- Job: hold the lifting screw of a 1.6 t lift inside a steel column. Lifted weight 15.6 kN; drive thrust 25 kN, 50 kN at peak.
- Origin on the floor, middle of the column's back; x forward, z up.
- Screw axis vertical at x = 216.5, y = −160.
- Drive block: back face 60 behind the axis, 120 wide, z = 430 to 543. Four M10 bolts at y = −160 ± 45, z = 458 and 528. It has room for two 16 mm pins at y = −160 ± 22, z = 493.
- Top bearing block: two M6 at y = −160 ± 41, z = 1,266.
- Two M12 limit sensors point at the axis, at z = 598 and 1,224.
- Available supports: upright's side face at y = −250, x = 1.5 to 201.5; foot plate top at z = 38.
- Keep clear of cables beyond y = −75.
- 60 a year.

Both blocks stand on one plane, x = 156.5, so one flat plate carries the whole screw and keeps its two ends in line. It is laser-cut S355, 25 mm thick and 155 mm wide, welded along the upright and to the foot.

The weight acts 72.5 mm in front of the plate's middle: 15.6 × 0.0725 = 1.13 kN·m. Even if the plate took that alone, without help from its welded edge, bending would be 88 MPa across the two pin holes. The 50 kN peak makes that 3.63 kN·m and 283 MPa, still under the 345 MPa at which S355 of this thickness yields.

Bolts in clearance holes would carry the weight by friction only. Two 16 mm dowels take it instead. At the 25 kN thrust each sees 12.5 kN, or 62 MPa in shear and 31 MPa of bearing in the plate; the peak doubles both. Their holes are reamed with the block bolted on, once the screw runs true to the rails.

The plate ends at z = 1,296, past the top bearing block. The sensors screw into the plate: their two holes, drawn as plain 12 mm bores, are tapped M12×1, and a lock nut on the front face holds each sensor at its setting. A sensor is 38 mm long and ends inside the plate, so there is no thread for a nut behind.

The part in build123d (millimetres):

```python
"""Screw wall."""

from collections import namedtuple
from dataclasses import dataclass, replace
from math import radians, tan
from build123d import *

CUT = Mode.SUBTRACT
Via = namedtuple("Via", "u v")  # in an outline: a point that an arc passes through
Guide = namedtuple("Guide", "rail_w rail_h block_w height block_l holes block_screw rail_screw rail_grip pitch")
ScrewSet = namedtuple("ScrewSet", "d journal stub coupling_d side block_l bearing_d bearing_w bearing_pcd small nut_d nut_l flange_d flats nut_pcd nut_holes big bed_l buffer_d buffer_l bracket tail")
Bracket = namedtuple("Bracket", "top length middle holes")
Bar = namedtuple("Bar", "width bed shoulder")
PITCH = {3: 0.5, 4: 0.7, 5: 0.8, 6: 1, 8: 1.25, 10: 1.5, 12: 1.75, 16: 2}  # ISO 261
TILT_Z = 880
LIFT_RANGE = (0, 500)
GUIDE_45 = Guide(45, 38, 86, 70, 139, (60, 60), 10, (12, 35), 21, 105)
SCREW_50 = ScrewSet(50, 35, 25, 55, 120, 110, 90, 34, 75, 8, 75, 140, 110, 85, 93, (-45, -15, 15, 45), 10, 140, 60, 19, Bracket(75, 120, 70, (88, 80)), (25, 52, 15))  # nuts to DIN 69051-5, form B
BUFFER_GAP = 2
NUT_FLANGE = 12
TAIL_L, TAIL_FOOT = 20, 15
LIFT_BAR = Bar(60, 20, 5)
SENSOR_D = 12
SENSOR_L = 38
SENSOR_LEAD = 3
SHEET = 1.5
PLATE_T = 15
INSULATOR_T = 3
FOOT_T = 20
UPRIGHT_D = 200
UPRIGHT_W = 100
UPRIGHT_Y = 300
LIFT_PLATE_T = 25
LIFT_SCREW_Y, LIFT_NUT_Z, SCREW_WALL_T = -160, -215, 25
FOOT_Z = (PLATE_T + INSULATOR_T, PLATE_T + INSULATOR_T + FOOT_T)
UPRIGHT_X = (SHEET, SHEET + UPRIGHT_D)
LIFT_RAIL_X = UPRIGHT_X[1] + LIFT_BAR.bed
LIFT_PLATE_X = (LIFT_RAIL_X + GUIDE_45.height, LIFT_RAIL_X + GUIDE_45.height + LIFT_PLATE_T)
PLANES = {"x": Plane.YZ, "y": Plane.XZ, "z": Plane.XY}
WAYS = {"+x": (1, 0, 0), "-x": (-1, 0, 0), "+y": (0, 1, 0), "-y": (0, -1, 0), "+z": (0, 0, 1), "-z": (0, 0, -1)}


def about(size, middle=0):
    return (middle - size / 2, middle + size / 2)


def mid(span):
    return sum(span) / 2


def grid(us, vs):
    return [(u, v) for u in us for v in vs]


def rect(us, vs, r=0):
    return [(u, v, r) if r else (u, v) for u, v in ((us[0], vs[0]), (us[1], vs[0]), (us[1], vs[1]), (us[0], vs[1]))]


def level(axis, at):
    return PLANES[axis].offset(-at if axis == "y" else at)


def seat(way, at, spot=(0, 0), along=None):
    """A place on a face that looks that way."""
    plane = level(way[1], at)
    return Plane(plane.from_local_coords(spot), x_dir=WAYS[along] if along else plane.x_dir, z_dir=WAYS[way]).location


def outline(points, inset=0):
    """A sketch through corners (u, v) or (u, v, radius)."""
    with BuildSketch() as sketch:
        with BuildLine():
            for a, b, c in zip(points, points[1:] + points[:1], points[2:] + points[:2]):
                if isinstance(b, Via):
                    ThreePointArc(a[:2], tuple(b), c[:2])
                elif not isinstance(a, Via):
                    Line(a[:2], b[:2])
        make_face()
        for corner in points:
            if len(corner) == 3:
                fillet(sketch.vertices().sort_by_distance((*corner[:2], 0))[0], corner[2])
        if inset:
            offset(amount=-inset, kind=Kind.INTERSECTION)
    return sketch.sketch


def pad(axis, span, points, mode=Mode.ADD, inset=0):
    extrude(level(axis, min(span)) * outline(points, inset), amount=abs(span[1] - span[0]), dir=WAYS["+" + axis], mode=mode)


def pins(places, d, span, mode=Mode.ADD):
    with Locations(*[place * Pos(0, 0, mid(span)) for place in places]):
        Cylinder(d / 2, abs(span[1] - span[0]), mode=mode)


def turned(points, mode=Mode.ADD):
    """Revolves corners (r, z) about z."""
    revolve(Plane.XZ * outline(points), Axis.Z, mode=mode)


@dataclass(frozen=True)
class Screws:
    """A pattern of equal screws. A seat lies under a head; the thread begins grip below it."""

    d: int
    length: int
    grip: float
    seats: list
    head: str = "Cap"

    def moved(self, *places):
        return replace(self, seats=[place * own for place in places for own in self.seats])


def screws(d, length, grip, way, at, spots, head="Cap"):
    return Screws(d, length, grip, [seat(way, at, spot) for spot in spots], head)


def dowels(d, length, way, at, spots):
    return screws(d, length, 0, way, at, spots, "Dowel")


def ream(*patterns):
    for pattern in patterns:
        pins(pattern.seats, pattern.d, (-pattern.length - 2, 1), CUT)


def tap(*patterns):
    for pattern in patterns:
        r, pitch = pattern.d / 2, PITCH[pattern.d]
        core, start, thread = r - pitch / 2, 1 - pattern.grip, -pattern.length - 2 * pitch
        floor = thread - 2 * pitch
        with BuildPart(mode=Mode.PRIVATE) as hole:
            turned([(0, start), (r, start), (r, thread), (core, thread), (core, floor), (0, floor - core / tan(radians(59)))])
        with Locations(*pattern.seats):
            add(hole.part, mode=CUT)


def nut_start(size):
    return size.bearing_w + BUFFER_GAP + size.buffer_l


@dataclass(frozen=True)
class ScrewDrive:
    """nut: the screw's axis under the middle of the nut bracket's screws; back: the travel from there toward the motor."""

    size: ScrewSet
    nut: Location
    back: float
    stroke: float

    @property
    def flange(self):
        return self.nut * Pos(0, 0, -self.size.bracket.middle)

    @property
    def head(self):
        return self.flange * Pos(0, 0, -self.back - nut_start(self.size))

    @property
    def length(self):
        return nut_start(self.size) + self.stroke + self.size.nut_l + self.size.buffer_l + BUFFER_GAP

    @property
    def tail(self):
        return self.head * Pos(0, 0, self.length)

    @property
    def sensors(self):
        """The nut's flange trips one and the end of its bracket the other, just before the buffers."""
        return [self.flange * seat("+y", -self.size.nut_d / 2 - 7, (0, z - self.back)) for z in (SENSOR_LEAD, self.stroke + NUT_FLANGE + self.size.bracket.length - SENSOR_LEAD)]

    def bracket_screws(self, grip, length):
        return bracket_screws(self.size, grip, length).moved(self.flange)


def bed_screws(size):
    return screws(size.big, size.bed_l, size.side, "+y", size.side / 2, grid(about(0.75 * size.side), (28 - size.block_l, -12)))


def bracket_screws(size, grip, length):
    return screws(size.big, length, grip, "+y", size.bracket.top + grip, grid(about(size.bracket.holes[0]), about(size.bracket.holes[1], size.bracket.middle)))


def tail_screws(size):
    return screws(6, 30, TAIL_FOOT, "+y", TAIL_FOOT - size.side / 2, grid(about(size.tail[1] + 30), [TAIL_L / 2]))


def drive_bed(drive):
    """The tapped holes that a screw drive needs in what it stands on."""
    tap(bed_screws(drive.size).moved(drive.head), tail_screws(drive.size).moved(drive.tail))
    pins(drive.sensors, SENSOR_D, (-SENSOR_L - 5, 0), CUT)


LIFT_DRIVE = ScrewDrive(SCREW_50, seat("+z", TILT_Z + LIFT_NUT_Z, (LIFT_PLATE_X[0] - SCREW_50.bracket.top, LIFT_SCREW_Y), "-y"), 0, LIFT_RANGE[1])
SCREW_WALL_X = LIFT_PLATE_X[0] - SCREW_50.bracket.top - SCREW_50.side / 2
LIFT_BED_DOWELS = dowels(16, 50, "-y", -SCREW_50.side / 2 - SCREW_WALL_T, grid(about(44), [8 - SCREW_50.block_l / 2]))  # the dowels bear the lifted weight

with BuildPart() as part:
    top = LIFT_DRIVE.tail.position.Z + 2 * TAIL_L
    pad("x", (SCREW_WALL_X - SCREW_WALL_T, SCREW_WALL_X), rect((UPRIGHT_W / 2 - UPRIGHT_Y, LIFT_SCREW_Y + 65), (FOOT_Z[1], top)))
    drive_bed(LIFT_DRIVE)
    ream(LIFT_BED_DOWELS.moved(LIFT_DRIVE.head))

result = part.part
```
